- Sets the slip torque of a small friction brake by squeezing a disc spring on a motor shaft.
- The shaft carries an M18 × 0.5 thread.
- Datum: the top of the set spring, z = 0. The spring is 27 mm across, bears on this piece with its inner edge, 18.2 mm across, and is 1.05 mm high when free; at 0.8 mm it presses with 100 N.
- A magnetic ring is later bonded on the shaft at z = 2.5.
- A fitter turns this piece with a spanner while reading a torque gauge; afterwards it must stay put for years.
- The brake's discs are keyed to the shaft, so no torque arrives here.
- 8,000 a year.

The nut carries only 100 N, so room and adjustment decide its shape. It is 2.2 mm thick, which leaves 0.3 mm below the magnetic ring and still gives more than four turns of the 0.5 mm thread.

The spring goes from free to set in 0.25 mm, half a turn. One flat of the hexagon is 0.08 mm, a third of that travel, and shifts the torque by about a fifth. The fitter sets it finely by parts of a flat: 15° shifts it by about 5%.

I make it from 24 mm hexagon bar in free-cutting steel: bore, thread and part off on the lathe, and the spanner flats come with the bar. The wall beside the thread is 3 mm at the flats.

There is no height for a second nut or a locking collar. Since no torque reaches it, thread locker is enough to hold the setting.

The part in build123d (millimetres):

```python
"""Large brake nut."""

from functools import cache
from build123d import *

GAP = 1.2
BAND_STEP = 1.0
SOCKET_WALL = 3.5
RACE_Z = 0.5
BULKHEAD = 5
PLATE_LUG = 3
BOARD = 1.6
BOARD_POST = 10
WAVE = 0.8
WASHER = 1.2
WASHER_W = 4.5
STAR = 1.5
FLAT = 0.45
CIRCLIP_PLAY = 0.1
NUT_AF = 24
NUT_T = 2.2
PLATE_LIP = 1.2
TUBE_WALL = 0.75
CODE_T = 1
READER_GAP = 1.3
OUTPUT_RING_H = 4


class Size:
    """One size of joint. z runs from the housing's output face to the cap; the port points along +x."""

    def __init__(self, name, **sizes):
        self.name = name
        vars(self).update(sizes)
        self.seat_d = self.port_d - 2 * BAND_STEP
        self.socket_d = self.seat_d - 2 * SOCKET_WALL
        self.flange_z = -GAP - self.band
        self.race_top = RACE_Z + self.race_w
        self.floor = self.gear_top + BULKHEAD
        self.seal_z = self.gear_top + 1
        self.wave_z = self.seal_z + self.seal_w
        self.front_z = self.wave_z + WAVE
        self.front_top = self.front_z + self.bearing_w
        self.web_top = self.front_top - 0.3
        self.stack_z = self.web_top + 0.5 + self.winding
        self.barrel_top = self.stack_z + self.stack + self.winding + 2.5
        self.rear_z = self.barrel_top - 0.2
        self.rear_top = self.rear_z + self.bearing_w
        self.plate_top = self.rear_top + PLATE_LIP
        self.brake_z = self.plate_top + 0.5
        self.disc_z = self.brake_z + 2 * WASHER + STAR
        self.nut_z = self.disc_z + self.disc[2]
        self.board_z = self.plate_top + BOARD_POST
        self.board_top = self.board_z + BOARD
        self.shaft_top = self.board_z - READER_GAP
        self.code_z, self.code_bore = self.shaft_top - CODE_T, self.shaft_bore + 1.6
        self.cam_top = self.gear_top - 0.5
        self.cam_z = self.cam_top - self.cam_w
        self.cup_z = self.race_floor - RACE_Z
        self.boss_top = self.cup_z + self.cup_boss
        self.nose_seal_z = self.boss_top + 1
        self.shaft_z = self.nose_seal_z + 0.5
        self.groove_z = self.cam_z - self.circlip[1] - CIRCLIP_PLAY
        self.tube_z = self.flange_z + 2.5
        self.tube_top = self.board_top + READER_GAP + OUTPUT_RING_H
        self.boss_z = self.board_top + self.cap_post
        self.nose_d, self.rotor_bore = self.shaft_d - 1, self.shaft_d + 2
        self.plate_r = self.post_r + 3.2
        self.lug_top = self.barrel_top + PLATE_LUG
        self.board_post = self.board_z - self.lug_top
        self.flats, self.brake_flats, self.tube_bore = self.nose_d - 2 * FLAT, self.brake_d - 2 * FLAT, self.tube_d - 2 * TUBE_WALL
        self.washer_d = self.brake_d + 2 * WASHER_W


LARGE = Size("Large", port_d=88, rim_d=92.5, port_z=60, rim_z=88, slope=20, cap_top=113, band=8.5,
             post_r=37, cap_inset=(7, 14),
             radials=10, wall_r=40.5, barrel_r=33.5, board_r=41, cap_post=15, pin_r=23, tube_d=12, shaft_bore=13, plug_way=20, bundle=3.2, brake_d=18, disc=(0.45, 1.05, 0.8, 100),
             gear=20, gear_d=80, gear_top=28.5, gear_screws=(12, 3, 30, 36.5, 15), cup_d=50, boss_d=32, cup_boss=5, cam_w=7.5, o_ring=65,
             race_d=60, race_w=12, roller=4, race_floor=3, pilot_d=16, flange_screws=(8, 4, 12, 12.5), journal=17, circlip=(18, 1.2),
             shaft_d=20, bearing="6804", bearing_d=32, bearing_w=7, seal_d=28, seal_w=4, hub_d=37.2,
             stator_d=60, rotor_d=35, stack=16, winding=4, motor="0.6 Nm, 0.8 peak, 3000 rpm 190 W", rated=40, peak=56, speed=180)


@cache
def make_brake_nut(j):
    """It sets the slip torque by the disc spring's height. The keyed washers keep all torque off it.
    It is built in its place in the joint: the brief's z = 0 is nut_z here, 81.2 from the housing's output face."""
    with BuildPart() as nut:
        with BuildSketch(Plane.XY.offset(j.nut_z)):
            RegularPolygon(NUT_AF / 2, 6, major_radius=False)
            Circle(j.brake_d / 2, mode=Mode.SUBTRACT)
        extrude(amount=NUT_T)
    return nut.part


result = make_brake_nut(LARGE)
```
